Two tube fittings, one above the other, have to be locked in a plastic manifold block by one removable piece put in from the top.

Sizes are from the block's top face and its vertical centre plane:
- The fittings are 10 mm in diameter, with axes 10.8 and 23.8 mm down.
- Each has a groove round it, 1.1 mm wide and 1.2 mm deep. Both grooves lie in one vertical plane.
- The block has a slot in that plane, 1.1 mm wide beside the fittings, reaching 29.7 mm down and open to the block's sides, 5.25 mm from centre. Its inner walls stand 3.1 mm from centre, below a channel 3 mm deep that crosses the top for a bridge.
- Behind that channel is a recess, 4 mm wide and 3 mm deep, from which a blade gets under the bridge.
- A valve covers the top, so nothing may stand above it.
- Air at the 1.05 MPa test pushes each fitting out with 53 N.
- It must hold itself in, yet come out with a small blade.

A U of 1 mm stainless wire does it: the two legs drop into both grooves at once, and the bridge joins them on top. The legs stand 8.56 mm apart on centres, so they pinch the 7.6 mm groove roots very slightly and don't rattle.

Each fitting then pushes on two legs, with 26.5 N on each. Beside the fitting a leg has no plastic in front of it but spans the bore, 6.2 mm at most. Spread evenly, the load bends it with 26.5 × 6.2 / 8 = 20.5 N mm, which is about 210 MPa in 1 mm wire. Soft stainless wire would be at its yield point, so the wire must be hard-drawn, as a spring is anyway. That takes several times as much, so the load is no problem.

What keeps the clip down is a kink. Just below the lower fitting's axis each leg turns in by 15° and out again. The legs spread about 0.6 mm to pass a fitting, then close under it.

The bridge's axis lies 0.7 mm below the top face, which leaves 0.2 mm over the wire for the valve. All bends have a 2 mm radius, gentle for 1 mm wire.

CAD program (FreeCAD, mm):

```python
"""Outlet clip.

The origin lies on the bridge's axis in the centre plane, 0.7 mm below the block's top face; z points up.
FACE_Z and OUTLET_Z are heights above a level 33.8 mm below that face. The cartridges are the tube fittings.
"""

import FreeCAD as App
import Part
from FreeCAD import Vector
from math import cos, radians, sin, tan

FACE_Z = 33.8
OUTLET_Z = (10, 23)
OUTLET_OD = 10
CLIP_D = 1
CLIP_R = 2
CLIP_DEPTH = 1.2
CLIP_SUNK = 0.7
KINK_L = 2.4
KINK_ANGLE = 15


def clip_leg(od):
    """From the cartridge's axis to the leg's; the legs pinch the groove."""
    return od / 2 - CLIP_DEPTH + CLIP_D / 2 - 0.02


def clip_drop(od, top, ports):
    """From the clip's bridge to the knee, where each leg turns in under the lower cartridge."""
    return top - CLIP_SUNK - ports[0] + clip_leg(od) * tan(radians(KINK_ANGLE / 2))


OUTLET_DROP = clip_drop(OUTLET_OD, FACE_Z, OUTLET_Z)


def clip_corners(od, drop):
    x, dx, dz = clip_leg(od), KINK_L * sin(radians(KINK_ANGLE)), KINK_L * cos(radians(KINK_ANGLE))
    leg = [(x, 0), (x, -drop), (x - dx, -drop - dz), (x, -drop - 2 * dz)]
    return [(-x, z) for x, z in reversed(leg)] + leg


def fillet_polyline(points, radius):
    """An open wire through the points, with its inner corners rounded."""
    edges = []
    start = points[0]
    for before, corner, after in zip(points, points[1:], points[2:]):
        u = (before - corner).normalize()
        v = (after - corner).normalize()
        half = u.getAngle(v) / 2
        a = corner + u * (radius / tan(half))
        b = corner + v * (radius / tan(half))
        middle = corner + (u + v).normalize() * (radius / sin(half) - radius)
        edges.append(Part.LineSegment(start, a).toShape())
        edges.append(Part.Arc(a, middle, b).toShape())
        start = b
    edges.append(Part.LineSegment(start, points[-1]).toShape())
    return Part.Wire(edges)


corners = [Vector(x, 0, z) for x, z in clip_corners(OUTLET_OD, OUTLET_DROP)]
wire = fillet_polyline(corners, CLIP_R)
profile = Part.Wire(Part.makeCircle(CLIP_D / 2, corners[0], corners[1] - corners[0]))

result = wire.makePipeShell([profile], True, False)
Part.show(result)
```
